Two tubular housings of a robot's wrist plug into each other. A part fits between their end faces, sets how deep they go and covers the joint line.

- Inner housing: spigot 79.98 mm in diameter, with a square shoulder 86 mm across.
- Outer housing: end face 80 mm inside and 85 mm outside.
- Distance between the two faces: 3 mm.
- Radial screws hold the housings together, through clearance holes that don't fix the depth.
- Bending moment across the joint: 21 N m.
- The 0.5 mm step between the two outsides should not show.
- Dry, handled often. Five a year.

The radial screws leave the depth loose, so this ring is the stop that sets it and keeps the two housings square. Its thickness is therefore the size that matters: 3 mm, with parallel faces.

The bore is 80.1 mm, which slips over the spigot and leaves the centring to the housings. The outside is 89 mm. It stands 1.5 mm proud of one housing and 2 mm proud of the other, so the step between them disappears behind its edge.

The moment is small for such a wide face. 21 N m across 83 mm is about 250 N at the edge, so 6061 is ample. The ring is turned from tube, which wastes little for a part that is mostly hole, and left bright.

The part in CadQuery (millimetres):

```python
"""Wrist ring."""

import cadquery as cq

RING_T = 3
RING_D = 89
BARREL_SPIGOT = (80, 107)
LEAD_IN = 0.5


ring = (
    cq.Workplane("XY")
    .circle(RING_D / 2)
    .circle((BARREL_SPIGOT[0] + 0.1) / 2)
    .extrude(RING_T)
    .edges("%CIRCLE")
    .chamfer(LEAD_IN)
)

result = ring
```
